The lid of a terminal box on a welding robot has a top lip of 2 mm sheet, which two M4 screws, 86 mm apart, draw down onto the box; something must keep that lip flat between them, or spatter and water find the gap. From the midpoint between the screws, the lip runs 60 mm to each side, its free edge lies 7 mm toward the base, and its bend begins 11 mm the other way. Make 300 a year, for a place where tools and boots knock against it.

The lip needs a stiff strip under both screw heads. I take S235 flat plate, 5 mm thick: at equal width it is (5 / 2)³ = 15.6 times as stiff as the sheet lip, so the screws' pull spreads along the lip and doesn't just dimple it at two places.

The bar is 104 × 14 mm. Its 14 mm width ends flush with the lip's free edge and stays 4 mm short of the bend, so it lies flat. Two 4.5 mm holes clear the M4 screws. The outline is laser cut with 3 mm corners, the holes are drilled, and the bar is tumbled and painted, so it has no sharp edge. It comes off with the screws whenever the lid is opened.

CAD program (FreeCAD, mm):

```python
"""Lid bar. The midpoint between the screws is at x = -395, y = 60.5; the base lies toward -y, and the face z = 5 lies on the lip."""

import FreeCAD as App
import Part
from FreeCAD import Vector

CLEAR = {2.5: 2.9, 3: 3.4, 4: 4.5, 5: 5.5, 6: 6.6, 8: 9, 10: 11, 12: 13.5, 16: 17.5}

BOX_X = (-458, -332)
BOX_DEEP = 70
BOX_LID_AT = BOX_DEEP - 9.5
LID_BAR = [(BOX_X[0] + 11, BOX_LID_AT - 7), (BOX_X[1] - 11, BOX_LID_AT - 7), (BOX_X[1] - 11, BOX_LID_AT + 7), (BOX_X[0] + 11, BOX_LID_AT + 7)]
LID_BAR_R = 3
LID_BAR_T = 5
END_HOLES = [(BOX_X[0] + 20, BOX_LID_AT), (BOX_X[1] - 20, BOX_LID_AT)]  # the nuts' holes in the box's top wall; the bar takes only their places

corners = [Vector(x, y, 0) for x, y in LID_BAR]
plate = Part.Face(Part.makePolygon(corners + corners[:1])).extrude(Vector(0, 0, LID_BAR_T))
upright = [e for e in plate.Edges if e.BoundBox.ZLength > LID_BAR_T / 2]
plate = plate.makeFillet(LID_BAR_R, upright)

holes = [Part.makeCylinder(CLEAR[4] / 2, LID_BAR_T + 2, Vector(x, y, -1)) for x, y in END_HOLES]

result = plate.cut(holes)
Part.show(result)
```
